A quadcopter's landing gear hangs from four clamps, each of two facing halves, and this part is one half, needed 2,400 times a year. From the axis of the 16 mm leg tube that it grips, two M3 bolts run upright 11 mm to each side, and the frame above ends in 6 mm wide spacers whose faces are 10.3 mm over the axis; the tube is thin and highly stressed, so it may not be drilled. A level landing at 1.5 m/s, with the rotors still carrying the weight, presses the tube upward with about 270 N at each clamp, and the grip must also keep it from sliding sideways, in rain and dirt.

Friction has to hold the undrilled tube, so the halves must close on it before they close on each other. I make both halves alike: pieces of 6061-T6 bar, 28 x 10 x 12.5 mm, sawn, milled with a groove of 8 mm radius and a ridge on the outer face, drilled and anodised.

The groove's centre lies 0.3 mm outside the block, so a pair stands 0.6 mm apart when it touches the tube, and the bolts always squeeze. Two 3.4 mm holes are 22 mm apart.

In a plain half, 10 mm high, 2.3 mm of metal would remain over the tube. Taken as a beam between the spacers, with 270 N in the middle, it would have 270 x 22 / 4 = 1,485 N mm on 8.8 mm³, or 168 MPa. Yield is about 276. The tube fills the groove and spreads the load, so the true stress should be lower.

That is the landing alone, and the bolts' squeeze bends the same metal. I have the bolts tightened to 0.4 N m beyond the thread's own drag, where each pulls with about 670 N; at a wet friction of 0.15 the two halves then hold the tube against sliding with 2 x 0.15 x 1,340 = 400 N. But the squeeze adds 670 x 11 = 7,370 N mm, which makes 8,855 N mm in all and about 1,000 MPa, or still 640 with the load spread evenly over the tube's 16 mm. So a plain half would be too thin over the tube and bend for good when its bolts are tightened.

The ridge on the outer face is therefore 2.5 mm high and 15 mm wide, midway between the bolts and along the whole groove. With 4.8 mm over the tube the beam has 38.4 mm³ and bears 231 MPa at that torque. At 0.5 N m the same sum reaches yield, so the bolts need a torque driver. The ridge fits between the spacers and stays 0.5 mm below the hull's skin, which lies 3 mm above their faces.

The model, in CadQuery:

```python
"""Leg saddle. One half of a clamp, about the tube's axis"""

import cadquery as cq

M3_FREE = 3.4
LEG_D = 16
LEG_BOLT_PITCH = 22
SADDLE, SADDLE_GAP = (28, 10, 10), 0.6  # two halves squeeze the undrilled tube
SADDLE_RIDGE = (15, 2.5)  # width and height; between the spacers, it stiffens the metal over the tube against the bolts' squeeze
SADDLE_H = SADDLE[2] + SADDLE_GAP / 2
BASE = (True, True, False)

top = cq.Workplane("XY", origin=(0, 0, SADDLE_H))

saddle = (
    cq.Workplane("XY", origin=(0, 0, SADDLE_GAP / 2))
    .box(*SADDLE, centered=BASE)
    .union(top.box(SADDLE_RIDGE[0], SADDLE[1], SADDLE_RIDGE[1], centered=BASE))
    .cut(cq.Workplane("XZ").circle(LEG_D / 2).extrude(LEG_D, both=True))
    .cut(
        cq.Workplane("XY")
        .rarray(LEG_BOLT_PITCH, 1, 2, 1)
        .circle(M3_FREE / 2)
        .extrude(LEG_D, both=True)
    )
)

result = saddle
```
